Background: floor tiles rest by their edges on steel beams. This part lies between, to deaden steps, stop air leaking from the void at 50 Pa, and carry static from tile to beam.

- The beam's top is 21 mm wide, of which the middle 15.8 mm is flat.
- Two screw heads, 12 mm across and 3 mm high, stand on it 550 mm apart. They are hard seats for the tile corners and must be met when a corner is loaded.
- Each tile's bare steel underside is flat from 1.3 to 8.2 mm off the beam's centre line; beyond that it curves down.
- Tiles are lifted and relaid often; the part must stay on the beam.
- 800,000 a year.

Rubber can do all three jobs if it conducts, so I take a conductive grade of EPDM. Its adhesive must be a conductive one too, or it would insulate the strip from the beam. The strip is 3 mm thick with its adhesive, level with the screw heads, and toleranced under, so that a loaded corner reaches the hard seats.

A width of 16 mm covers the beam's flat top. It reaches 8 mm to each side, just short of the tile's bend, and gives each tile 6.7 mm of contact.

The screw heads leave 538 mm between them. At 530 mm long the strip stops 4 mm short of each, so a carelessly laid one does not climb onto a seat.

The strip alone does not stop the air at the tile corners. These meet 25 mm beyond each screw's centre, so the last 35 mm of the joint at each end, 70 mm in every 600, has no strip under it. Each corner therefore takes a seal of its own, a separate piece that I ask the pedestal's designer to add, one to a pedestal: a self-adhesive cross of soft closed-cell foam, 3.5 mm thick and 72 mm from tip to tip, with arms 16 mm wide and four 13 mm holes for the screw heads, 25 mm from its centre. The tiles press it down to the heads. The strips' ends are 70 mm apart there, so each tip is squeezed by 1 mm and leaves no slit, if the strip is laid within 1 mm of the middle. In the middle the cross spans the 30 mm between the beams' ends, where the void's pressure holds it up against the tiles. Until the cross is added, the corners leak.

A plain rectangle can be cut from self-adhesive sheet on a steel-rule die, with little waste and no mould.

CAD program (CadQuery, mm):

```python
"""Cushion strip."""

import cadquery as cq

# Each end stops 35 mm short of the tile corners, where a foam cross, a separate piece still to be added, must seal the joint
STRIP_L, STRIP_W, STRIP_T = 530, 16, 3  # with its adhesive, and toleranced under, so that a loaded corner meets the screw heads

result = cq.Workplane("XY").box(STRIP_L, STRIP_W, STRIP_T, centered=(True, True, False))
```
